A small arm carries the rubber blade that clears a camera window on an inspection robot. It sits on a 5 mm shaft with a flat 2 mm from the centre, held by an M3 screw and a 7 mm washer, and swings through 100° with up to 0.4 N·m. The window, 51 mm across with a 46 mm clear opening, has its centre 34.7 mm from the shaft. The blade's backing is 52 mm long and 4 mm wide; it is bonded underneath from 11 to 63 mm out, with its middle 1.5 mm to one side of the shaft's centre. The swing starts on that side, 63.5° from the line between the shaft and the window's centre, and ends 36.5° beyond that line. The arm's underside runs 4 mm above the glass, which leaves 2 mm under the backing for a lip 2.5 mm long. Dust and drips, −20 to 55 °C; 60 a year.

The arm must back the blade over its whole length and pass the motor's torque through a very small flat. At 0.4 N·m, with a lever of about 1 mm, the flat's edge takes some 400 N on 3 mm², or 130 MPa on average. So I use 2 mm stainless 304, not soft aluminium sheet.

It is a flat laser-cut piece. The hole is 5.1 mm with its flat at 2.05 mm, which slides on by hand and still turns with the shaft. A 12 mm boss surrounds it and gives the washer a full seat.

From there the arm runs out about 9 mm wide to a round end centred at 63 mm, so the backing is supported to its tip. It bows about 3 mm to the blade's side, which keeps metal on both sides of the offset rubber. The blade from 11 to 63 mm spans the clear opening, which lies 11.7 to 57.7 mm from the shaft. A swing of 100° falls a little short, though: at its far end the rubber is 34.7 × sin 36.5° − 1.5 = 19.1 mm from the window's centre, and its bent lip trails up to √(2.5² − 2²) = 1.5 mm behind, so a strip up to 5.4 mm high at the edge of the opening stays unwiped. So I ask the designer of the motor's control to set the swing to 115°, with the extra 15° at that end, which takes the rubber 25.7 mm out and its trailing lip 24.2 mm, past the edge at 23 mm. The arm keeps its shape for this: at 115° its tip is still over 3 mm inside the edge of the plate that holds the window. Tumbling takes off the burrs before powder coating. The hole is plugged while the arm is coated, as 0.06 to 0.1 mm of powder on its wall would fill the 0.05 mm gap round the shaft.

CAD program (CadQuery, mm):

```python
"""Wiper arm."""

import cadquery as cq

WIPER_L = 63
WIPER_W = 9
WIPER_T = 2

WIPER_FLAT = 2

w = WIPER_W / 2
arm = (
    cq.Workplane("XY")
    .polyline([(-w + 1, 0), (w - 1, 0), (w - 3, 20), (w, WIPER_L), (-w, WIPER_L), (-w - 3, 20)])
    .close()
    .extrude(WIPER_T)
    .edges("|Z")
    .filter(lambda e: abs(e.Center().y - 20) < 0.1)
    .fillet(60)
)
arm = arm.union(cq.Workplane("XY").circle(12 / 2).extrude(WIPER_T))
arm = arm.union(cq.Workplane("XY").center(0, WIPER_L).circle(WIPER_W / 2).extrude(WIPER_T))

bore = (
    cq.Workplane("XY")
    .circle(2.55)
    .extrude(WIPER_T)
    .cut(cq.Workplane("XY").center(0, WIPER_FLAT + 1.05).rect(6, 2).extrude(WIPER_T))
)

result = arm.cut(bore)
```
